Bring 250 A from a supply cable behind a panel to a contactor's pole in front of it.

All distances are from the panel's front face. The cable's lug bolts on 82 mm behind it, with an M10 bolt parallel to the panel, and the conductor may end up to 100 mm behind. In front, a copper bar 14 mm wide and 7 mm thick lies parallel to the panel, its underside 82 mm out. It is clamped by an M6 bolt square to the panel, whose axis is 19 mm from the plane of the lug's face.

Between the two, the conductor passes through a slot in a moulded base, at least 19 × 6 mm, between 55 and 82 mm out. Under the clamped joint the base has a bed 5 mm deep with a threaded insert. The bed reaches 28 mm from the plane of the lug's face, and its first 10 mm are 8 mm deep, to clear a bend. Cabinet air is 40 °C. Two per contactor: 2,000 a year.

One L-shaped bar does the job without a joint in the middle. I choose copper, 18 × 5 mm, which passes the 19 × 6 mm slot, fills the bed's depth and carries 250 / 90 = 2.8 A/mm².

The long leg runs from 82 mm in front of the panel to 97 mm behind it. Its 11 mm hole for the M10 bolt is 15 mm from the end. That leaves 3.5 mm of copper on each side, which is narrow, but there the lug lies against the bar and takes over the current.

The short leg reaches 27.5 mm from the lug's face and lies in the bed under the neighbouring bar. A 6.6 mm hole, 19 mm from that face, lets the M6 bolt through to the insert.

The bend has an inside radius of 5 mm, one thickness, which copper takes without cracking. The bar is cut, bent, drilled and tinned for its bolted faces.

CAD program (CadQuery, mm):

```python
"""Line terminal. The panel's front face is at z = 97, with +z to the front; the lug's face is at y = -15."""

import cadquery as cq

CLEAR = {3: 3.4, 5: 5.5, 6: 6.6, 8: 9, 10: 11, 16: 17.5}  # ISO 273 clearance holes
BASE_Z = (152, 179)
TERMINAL_T = 5
TERMINAL_HOLE = 11
TERMINAL_EYE = 15
LINE_W = 18
LINE_Y = -15
LINE_BOLT_Y = -34
LINE_END = -42.5

INNER_Y = LINE_Y - TERMINAL_T
INNER_Z = BASE_Z[1] - TERMINAL_T

bar = (
    cq.Workplane("YZ")
    .polyline([
        (LINE_Y, 0),
        (LINE_Y, BASE_Z[1]),
        (LINE_END, BASE_Z[1]),
        (LINE_END, INNER_Z),
        (INNER_Y, INNER_Z),
        (INNER_Y, 0),
    ])
    .close()
    .extrude(LINE_W / 2, both=True)
)

# The bend: TERMINAL_T inside, and the metal's thickness more outside
bar = bar.edges(cq.selectors.NearestToPointSelector((0, INNER_Y, INNER_Z))).fillet(TERMINAL_T)
bar = bar.edges("|X and >Y and >Z").fillet(2 * TERMINAL_T)

bar = bar.faces(">Z").workplane(origin=(0, LINE_BOLT_Y, BASE_Z[1])).hole(CLEAR[6])
bar = bar.faces(">Y").workplane(origin=(0, LINE_Y, TERMINAL_EYE)).hole(TERMINAL_HOLE)

result = bar
```
